The job is to hold an upright cup magazine, an acrylic tube 100 mm outside and 572 mm long, on the plastic block below it. The part surrounds the tube and rests on the block, whose top is 130 mm square and lies 10 mm above the tube's lower end; M4 screws pass through both at x ±53, y ±60.5 mm from the tube's axis. The next magazine stands 140 mm away along y. Staff who refill cups may push the tube's top sideways with 20 N. It should not hide the cups, gets wiped with water, and is needed 300 times a year.

Clear acrylic matches the tube, so the two can be cemented together and the cups stay visible. The flange is a flat plate, laser cut from 10 mm sheet, with its screw holes drilled in a jig. Laser cutting leaves stress in the edge of the bore, and cement would craze it, so after drilling the plate is annealed at 80 °C for 4 hours and cooled slowly before it is cemented.

The 100.3 mm bore leaves 0.15 mm all round for cement. A push of 20 N at the top acts about 557 mm above the joint, which makes 11 N m. Spread round a joint 100 mm across and 10 mm high, that is 11,100 / (π × 50² × 10) = 0.14 MPa of shear.

Acrylic cracks when holes lie near an edge. Along y the plate is therefore 138 mm long, which puts 8.5 mm between each hole's centre and the edge and still leaves 2 mm to the next flange. Along x, 130 mm matches the block. The holes are 4.5 mm, so the screws do not press on their walls.

The model, in CadQuery:

```python
"""Tube flange. x and y count from the tube's axis, z from the block's underside: the tube's lower end is at 16, the block's top at 26."""

import cadquery as cq

CLEAR = {3: 3.4, 4: 4.5, 5: 5.5, 6: 6.6, 8: 9}

CUP_TUBE = (100, 3, (16, 588))
DROPPER = (130, 26)
TUBE_SOCKET, TUBE_FLANGE = CUP_TUBE[0] + 0.3, (DROPPER[0], 138, 10)
DROPPER_SCREWS = [(x, y) for x in (-53, 53) for y in (-60.5, 60.5)]


def make_tube_flange():
    wide, long, t = TUBE_FLANGE
    return (
        cq.Workplane("XY", origin=(0, 0, DROPPER[1]))
        .rect(wide, long)
        .extrude(t)
        .edges("|Z")
        .fillet(4)
        .faces(">Z")
        .workplane(origin=(0, 0, 0))
        .hole(TUBE_SOCKET)
        .pushPoints(DROPPER_SCREWS)
        .hole(CLEAR[4])
    )


result = make_tube_flange()
```
